- Seals the open foot of a suction duct to the floor pan of a robot vacuum cleaner.
- Duct foot, in mm from the robot's axis: x = −42 to 42, y = −120 to −47.4. Front corners are rounded 3 mm, rear corners 13 mm; the wall is 2 mm thick.
- Screwed down, the foot stands 1.3 mm above the flat floor.
- Two studs rise from the floor beside the duct, 6.2 mm across with 0.5 mm root radii, at x = ±45.4, y = −80.
- Suction in the duct: up to 4,000 Pa.
- Closed for the robot's life; dry, filtered air.
- Quantity: 60,000 a year.

The duct's height is set by its screws, so the seal only has to fill 1.3 mm. Soft foam of 2 mm does that at 35 % squeeze and hardly loads the two fixings.

Outward there is little room: the studs start at x = 42.3 and their root radii at 41.8. I let the ring stand 0.2 mm past the duct, to x = 42.2, where the soft foam rides up slightly on those radii, and put the spare width inside, where nothing is in the way. The band is 4.2 mm wide, of which the duct's wall covers 2 mm. The remaining 2 mm inside keep the wall on foam even if the duct lands a little off its place.

The corners follow the duct's. The ring is die-cut from sheet and glued to the floor before the duct goes on, so it cannot slip while hidden.

The model, in CadQuery:

```python
"""Duct gasket."""

import cadquery as cq

GASKET_W = 4
THIN_GASKET_T = 2
DUCT_X = 42
DUCT_FRONT = -47.4
DUCT_REAR = -120


def duct_plan(thickness, inset=0):
    front, rear = max(3 - inset, 1.5), 13 - inset
    return (
        cq.Workplane("XY")
        .moveTo(0, (DUCT_FRONT + DUCT_REAR) / 2)
        .rect(2 * (DUCT_X - inset), DUCT_FRONT - DUCT_REAR - 2 * inset)
        .extrude(thickness)
        .edges("|Z and >Y")
        .fillet(front)
        .edges("|Z and <Y")
        .fillet(rear)
    )


thickness = THIN_GASKET_T

result = duct_plan(thickness, -0.2).cut(duct_plan(thickness, GASKET_W))
```
